On a powered glove, air bellows lie along the back of each digit. You are designing the piece that holds a bellows' inlet end to the glove: five a set, 100,000 a year.

Datum: on the bellows' axis, 0.1 behind the back face of its inlet fitting, which leaves room for cement; x toward the fingertip, mm. The fitting is a rigid round cup, 14.4 across and 5.2 long. From its back a barb leads out along the axis, with a tube of up to 7 outside, slightly swollen on the barb. The first fold of the bellows, 18.5 across, starts at x 5.6.

A flat plate sewn to the glove lies with its face 10.5 from the axis. It is 15 wide, and each side edge has a notch 1.5 deep from x −0.1 to 5.6.

Pressure drives the cup backward with up to 15.5 N; vacuum pulls it forward with 10 N. The piece sits on the hand, so no sharp edges.

The thrust points backward, so the cup should bear on a solid wall and not hang on a glued joint. The anchor is a short block with a 14.5 mm seat that the cup slides into from the front, and a 1.5 mm rear wall behind it. The wall's 8 mm hole lets the barb and its swollen tube through. The cup's chamfered back bears on a ring of about 95 mm², so 15.5 N presses on it with only 0.16 N/mm². Cement holds the cup against the weaker pull of vacuum.

It is moulded in ABS, which takes solvent cement, and parts at the face of the rear wall. The crown is round and 18 mm wide, and the foot is flat. Two tenons, 1.4 mm wide and 1.2 mm deep, drop into the plate's notches and place it before the cement sets. The seat is 5.5 mm long, just short of the first fold. Two 2 mm holes core out the thick corners at the foot.

Left plain, the outlines of the front and rear faces would be square edges on the hand, so both have a radius of 0.5 mm all round. The seat is a closed ring. The cup comes in from the front and needs no mouth in the seat's side. A mouth would cut the crown to a lip of about 60°, and leave edges that are about square toward the foot and on the rear wall. To round the one on the rear wall, the parting would have to step back; without a mouth it stays flat.

The part in CadQuery (millimetres):

```python
"""Inlet anchor. The nipple's cup lies in its seat, and bears on its rear wall with the whole thrust.
The origin lies on the axis, 3.8 in front of the brief's datum; the foot faces +z."""

import cadquery as cq

LIFT = 12
NECK_L = 3
ANCHOR_L = 3.4
CAP_W = 18
CAP_WALL = 1.5
CUP_D, CUP_DEEP, CUP_FLOOR, INLET_HOLE, CORING_D = 14.4, 4, 1.2, 8, 2  # the nipple's cup
BASE_W = 15
BASE_T = 1.5
TENON = (1.4, 1.2)
CLIP_FOOT = LIFT - BASE_T
GLUE_LINE = 0.1
DRAFT = 1
EDGE_R = 0.5  # round the front and rear faces, as the piece sits on the hand
NECK_END = NECK_L / 2 - CUP_DEEP


def arch_sketch(width, x, foot=CLIP_FOOT):
    """A flat foot under a round crown."""
    r, corner = width / 2, 0.8
    return (
        cq.Workplane("YZ", origin=(x, 0, 0))
        .moveTo(-r, 0)
        .lineTo(-r, foot - corner)
        .tangentArcPoint((-r + corner, foot), relative=False)
        .lineTo(r - corner, foot)
        .tangentArcPoint((r, foot - corner), relative=False)
        .lineTo(r, 0)
        .threePointArc((0, -r), (-r, 0))
        .close()
    )


def tenon_sketch(x):
    """One of two tenons under a clip's foot, which drop into the notches of its base."""
    outer, inner = BASE_W / 2, BASE_W / 2 - TENON[0]
    top, bottom, c = CLIP_FOOT + TENON[1], CLIP_FOOT - TENON[1], 0.3
    return (
        cq.Workplane("YZ", origin=(x, 0, 0))
        .polyline([
            (inner, bottom), (outer, bottom), (outer, top - c),
            (outer - c, top), (inner + c, top), (inner, top - c),
        ])
        .close()
    )


NIPPLE_SHOULDER = NECK_END - GLUE_LINE - CUP_FLOOR
END_TENON_L = ANCHOR_L / 2 - NIPPLE_SHOULDER

inset = CAP_WALL + CORING_D / 2

# The block round the seat; its tenons follow the radius, which would cut into them
block = (
    arch_sketch(CAP_W, NIPPLE_SHOULDER)
    .extrude(END_TENON_L, taper=DRAFT / 2)
    .faces(">X").edges().fillet(EDGE_R)
)
tenon = tenon_sketch(NIPPLE_SHOULDER).extrude(END_TENON_L, taper=DRAFT / 2)

# The rear wall
rear_wall = (
    arch_sketch(CAP_W, NIPPLE_SHOULDER)
    .extrude(-CAP_WALL, taper=DRAFT / 2)
    .faces("<X").edges().fillet(EDGE_R)
)
inlet = (
    cq.Workplane("YZ", origin=(NIPPLE_SHOULDER, 0, 0))
    .circle(INLET_HOLE / 2)
    .extrude(1.5 * CAP_WALL, both=True)
)

# The seat, a closed ring that widens toward the front
seat = (
    cq.Workplane("YZ", origin=(NIPPLE_SHOULDER, 0, 0))
    .circle((CUP_D + GLUE_LINE) / 2)
    .extrude(END_TENON_L, taper=-DRAFT / 2)
)
coring = (
    cq.Workplane("YZ", origin=(ANCHOR_L / 2, 0, 0))
    .pushPoints([(side * (CAP_W / 2 - inset), CLIP_FOOT - inset) for side in (1, -1)])
    .circle(CORING_D / 2)
    .extrude(-END_TENON_L, taper=DRAFT / 2)
)

result = (
    block
    .union(tenon)
    .union(tenon.mirror("XZ"))
    .union(rear_wall)
    .cut(inlet)
    .cut(seat)
    .cut(coring)
)
```
